A toy robot's chest carries a contrasting green plate that frames a push button and keeps it in. 60,000 a year.

Datum: the button's axis, at the torso's side seam; x across, y up, z forward.
- The chest has a recess that follows its curve, 1.75 mm deep from the skin and 2.45 mm from a raised frame round its lower part. Half outline (x, y): (0, -23.5), (7, -23.5), (9.5, -14), (15.5, -7), (16, 6), (12.5, 11), (12.5, 14), (33, 31), then up over the shoulder to the seam, and back by (20.5, 34), (13, 28.5), (0, 27.5). The corners at (15.5, -7) and (16, 6) are rounded to 9 mm, and the one at (13, 28.5) to 16 mm. This is the outline at the seam; from there the recess's sides widen forward by 0.6°.
- The chest's skin is at about z = 42 on the axis, with a 27.5 mm hole through it.
- The button is 21 mm across. Its 23.4 mm flange has its front face at z = 34.7 at rest, and moves 0.25 mm back.
- A circuit board's front face lies at z = 25.1.
- Children press and pick at it. No fastener may show.

The plate has to fill a curved recess, look clean and trap a button. I mould it in green ABS, coloured right through, so scratches don't show white. It is glued into the recess, which leaves no screw in view.

The plate is 1.4 mm thick, and it is 0.15 mm smaller than the recess all round. Its face lies 0.3 mm below the chest's skin and 1 mm below the raised frame, so a fingernail finds no raised edge. Two arms run on over the shoulders to the seam.

The plate's edge widens forward by 0.6° like the recess, so the gap stays at about 0.15 mm from the seam to the front, too narrow for a fingernail. If the edge narrowed forward by as much, the gap would grow to 1 mm beside the button, and a fingernail could get in and lift the plate. With a gap of only 0.05 mm the plate could jam: plate and recess are 67 mm wide across the arms, and each can come out of its mould about 0.1 mm off. Together that takes up to 0.2 mm of the 0.3 mm that the gaps on both sides give.

Behind the plate stands a tube, up to 27.2 mm across, that passes the chest's hole and rests on the circuit board. A press on the plate therefore goes partly into the board and not only into the glue. Inside the tube, a step at z = 35 narrows the opening to 21.4 mm. The 21 mm button passes and its 23.4 mm flange doesn't. The 0.3 mm left in front of the flange keeps the button free. The mould parts along the chest's curve, round the plate's front edge. At the arms' ends, which turn down to the seam, the parting steps down with them. There the mould's halves meet on faces only about 1° off the way it opens, which wear and let flash through, so I ask for hardened inserts that can be replaced.

The part in CadQuery (millimetres):

```python
"""Chest plate. It lies in a recess of the chest, and its arms run over the shoulders to the seam.
Here y is measured from the floor under the robot: the button's axis is at y = 256."""

import math
import cadquery as cq

DRAFT, SEAM_DRAFT, RIB_DRAFT = 1, 3, 0.6
RELIEF = 0.7  # depth of the styling steps
WAIST_Z, NECK_Z = 209, 294
# (y, half width, depth above, depth below, n)
TORSO = ((WAIST_Z, 32.5, 28, 26, 2.6), (220, 38.5, 31.5, 31, 2.5), (235, 49, 36.5, 35, 2.4), (246, 54, 39.5, 36, 2.5), (258, 56, 42, 37, 2.6),
         (270, 55, 42.5, 37, 2.8), (279, 51, 39.5, 35, 2.8), (287, 45, 32.5, 30, 2.6), (NECK_Z, 37, 22, 22, 2.4))
BUTTON_Z, BUTTON_D = 256, 21
CHEST_PLATE = ((0, 232.5), (7, 232.5), (9.5, 242), (15.5, 249, 9), (16, 262, 9), (12.5, 267), (12.5, 270), (33, 287), (33.5, 296), (22.5, 296), (20.5, 290), (13, 284.5, 16), (0, 283.5))
BOARD_T = 1.6
PLATE_SUNK = 0.3
PLATE_T = 1.4
BEZEL_D = 27.2
CHEST_BOARD_AT = (0, BUTTON_Z, 23.5)
BUTTON_SEAT = 35
BUTTON_TOP = 42.5


def tan(degrees):
    return math.tan(math.radians(degrees))


def both(half):
    """A whole outline from its right half."""
    return (*half, *((-x, *rest) for x, *rest in half[::-1] if x))


def grown(points, by):
    """A counter-clockwise polygon with every side moved outward."""
    out = []
    for a, b, c in zip((points[-1], *points), points, (*points[1:], points[0])):
        p = (cq.Vector(*b[:2]) - cq.Vector(*a[:2])).normalized()
        q = (cq.Vector(*c[:2]) - cq.Vector(*b[:2])).normalized()
        k = by / (1 + p.dot(q))
        out.append((b[0] + k * (p.y + q.y), b[1] - k * (p.x + q.x), *b[2:]))
    return tuple(out)


def outline(points, z=0, by=0):
    """A closed wire through corners (x, y) or (x, y, radius), moved outward by `by`."""
    moved = [cq.Vector(*p[:2]) for p in grown(points, by)]
    turns = []
    for a, b, c, given in zip(moved[-1:] + moved, moved, moved[1:] + moved[:1], points):
        if not given[2:]:
            turns.append([b])
            continue
        p, q = (b - a).normalized(), (c - b).normalized()
        radius, half = given[2] + by * math.copysign(1, p.cross(q).z), p.getAngle(q) / 2
        turns.append([b - p * (radius * math.tan(half)),
                      b + (q - p).normalized() * (radius * (1 / math.cos(half) - 1)),
                      b + q * (radius * math.tan(half))])
    last = turns[-1][-1]
    path = cq.Workplane("XY", origin=(0, 0, z)).moveTo(last.x, last.y)
    for first, *arc in turns:
        path = path.lineTo(first.x, first.y)
        if arc:
            path = path.threePointArc(*((v.x, v.y) for v in arc))
    return path.wire().val()


def joined(first, second):
    """The solid between two outlines whose sides are parallel in pairs."""
    faces = []
    for f in cq.Solid.makeLoft([first, second], True).Faces():
        flat = f.geomType() == "BSPLINE" and not any(e.geomType() == "CIRCLE" for e in f.Edges())
        faces.append(cq.Face.makeFromWires(f.outerWire()) if flat else f)
    return cq.Solid.makeSolid(cq.Shell.makeShell(faces))


def prism(points, z0, z1, draft):
    """An outline at z0, drawn to z1. It narrows on its way by the draft, and widens if that is negative."""
    return cq.Workplane(obj=joined(outline(points, z0), outline(points, z1, -abs(z1 - z0) * tan(draft))))


def turned(profile):
    """A profile of (radius, z) turned about the button's axis."""
    return cq.Workplane("XZ", origin=(0, BUTTON_Z, 0)).polyline(profile).close().revolve(360, (0, 0), (0, 1))


def blend(rows):
    """A function of 0 to 1 that runs smoothly through the rows and never overshoots them."""
    steps = [math.dist(a[:3], b[:3]) for a, b in zip(rows, rows[1:])]
    rates = [[(v - u) / h for u, v in zip(a, b)] for a, b, h in zip(rows, rows[1:], steps)]
    slopes = [rates[0], *([2 * p * q / (p + q) if p * q > 0 else 0 for p, q in zip(a, b)] for a, b in zip(rates, rates[1:])), rates[-1]]
    marks = [sum(steps[:k]) for k in range(len(steps) + 1)]

    def row(share):
        s = share * marks[-1]
        k = min(max(sum(mark <= s for mark in marks) - 1, 0), len(steps) - 1)
        t, h = min(max((s - marks[k]) / steps[k], 0), 1), steps[k]
        past = s - marks[k] - t * h
        return [(1 + 2 * t) * (1 - t) ** 2 * a + t * t * (3 - 2 * t) * b + t * (1 - t) * h * ((1 - t) * p - t * q) + past * (p if past < 0 else q)
                for a, b, p, q in zip(rows[k], rows[k + 1], slopes[k], slopes[k + 1])]
    return row


def lobe(rows, inset):
    """The front half of a sculpted body, lofted through its rows and moved in by the inset.
    Each row is an arch from one edge of the parting to the other. n is 2 for an ellipse and 4 for a full section."""
    row = blend(rows)

    def point(share, angle):
        y, half, depth, _, n = row(share)
        c, s = math.cos(angle), math.sin(angle)
        r = (abs(c) ** n + abs(s) ** n) ** (-1 / n)
        return cq.Vector(-c * r * (half - tan(SEAM_DRAFT) * s * r * depth), y, depth * s * r)

    def inward(share, angle):
        return (point(share + 0.02, angle) - point(share - 0.02, angle)).cross(point(share, angle + 0.03) - point(share, angle - 0.03)).normalized()

    def skin(share, angle):
        p = point(share, angle) + inward(share, angle) * inset
        return cq.Vector(p.x, p.y, -0.5) if angle in (0, math.pi) else p

    def end(share, way, angle):
        """Where a line of the skin meets the drafted flat that closes this end."""
        corner, into = point(share, 0), cq.Vector(0, way, -tan(DRAFT))
        for _ in range(5):
            here, on = [(skin(s, angle) - corner).dot(into) - inset for s in (share, share + way * 0.001)]
            share -= way * 0.001 * here / (on - here)
        return share

    net = []
    for angle in (math.pi * (k / 16) for k in range(17)):
        first, last = end(0, 1, angle), end(1, -1, angle)
        net.append([skin(first + (last - first) * k / 20, angle) for k in range(21)])
    face = cq.Face.makeSplineApprox(net, tol=0.03, minDeg=3, maxDeg=3)
    *sides, start, finish = sorted(face.Edges(), key=lambda e: abs(e.positionAt(0.5).z))
    chords = [cq.Edge.makeLine(e.startPoint(), e.endPoint()) for e in (start, finish)]
    flats = [cq.Face.makeFromWires(cq.Wire.assembleEdges(edges))
             for edges in ([start, chords[0]], [finish, chords[1]], [*sides, *chords])]
    return cq.Workplane(obj=cq.Solid.makeSolid(cq.Shell.makeShell([face, *flats])))


r, foot = BUTTON_D / 2, CHEST_BOARD_AT[2] + BOARD_T

# its edge widens forward like the recess, so the gap stays even
plate = prism(grown(both(CHEST_PLATE), -0.15), 0.1, 46, -RIB_DRAFT).intersect(lobe(TORSO, PLATE_SUNK))
plate = plate.cut(lobe(TORSO, PLATE_SUNK + PLATE_T))

# the bezel's tube stands on the chest board
bezel = turned([(0, foot), (BEZEL_D / 2 - (BUTTON_TOP - foot) * tan(1.5), foot), (BEZEL_D / 2, BUTTON_TOP), (0, BUTTON_TOP)])
plate = plate.union(bezel.intersect(lobe(TORSO, RELIEF)))
plate = plate.cut(turned([(0, foot - 1), (r + 1.55, foot - 1), (r + 1.4, BUTTON_SEAT), (r + 0.2, BUTTON_SEAT),
                          (r + 0.3, BUTTON_SEAT + 2.5), (r + 2, BUTTON_TOP), (0, BUTTON_TOP)]))

result = plate
```
